Our water filter hangs on two of these, each fixed to a cupboard side of 18 mm board by a countersunk wood screw, 5 x 25 with a 10 mm head.

The filter's rear wall is up to 4.5 mm thick and lies against the board. It has a slot, open at the bottom, that narrows upward to a round top of 7 mm radius. The filter is lowered until that top rests on the part. Whatever stands in front of the wall has to pass an opening 24 mm wide that reaches from 4.5 to 9.5 mm off the board.

One part may carry 670 N straight away from the board when somebody pulls a cartridge, besides a weight of under 20 N. The screw must not come through the board. The place is damp. Make 100,000 a year.

The part is a neck for the slot to rest on and a flange to keep the wall from coming forward. The neck is 12 mm across and 4.7 long, so the 4.5 wall slips behind the flange without binding.

The flange is 22 mm across and 4 thick, which passes the opening with 1 mm to spare on each side. At 670 N the shear round the neck is 670 / (π × 12 × 4) = 4.4 MPa, low for acetal, which also stands the damp. Bending loads the flange more. Because the slot is open below, the wall bears on only about two thirds of the flange's round, some 3 mm outside the neck. Two thirds of the neck's circumference is 25 mm, so the stress there is 6 × 670 × 3 / (25 × 4²) = 30 MPa, still under half of acetal's yield stress of about 65. It is injection moulded, parted at the flange, and a pin in the mould forms the hole.

The hole is 5.5 mm with a 90 degree countersink 10 mm wide, so the screw's head ends flush and the filter slides past it. Neck and flange together take up 8.7 mm of the screw. The remaining 16.3 go into the 18 mm board and stop short of its far side.

CAD program (CadQuery, mm):

```python
"""Hanger washer."""

from math import radians, tan
import cadquery as cq

DRAFT = 0.6
HANGER_NECK, HANGER_NECK_L, HANGER_FLANGE, HANGER_FLANGE_T, HANGER_HOLE, HANGER_SINK = 12, 4.7, 22, 4, 5.5, 10


def lean(height, angle=DRAFT):
    return abs(height) * tan(radians(angle))


def post(d, root, tip):
    """A drafted boss or core pin, d across at its tip."""
    return (
        cq.Workplane("XZ")
        .polyline([(0, root), (d / 2 + lean(tip - root), root), (d / 2, tip), (0, tip)])
        .close()
        .revolve(360, (0, 0), (0, 1))
    )


flange = (
    cq.Workplane("XY", origin=(0, 0, HANGER_NECK_L))
    .circle(HANGER_FLANGE / 2)
    .extrude(HANGER_FLANGE_T)
)

washer = (
    post(HANGER_NECK - 0.1, HANGER_NECK_L, 0)
    .union(flange)
    .faces(">Z")
    .workplane()
    .cskHole(HANGER_HOLE, HANGER_SINK, 90)
)

result = washer
```
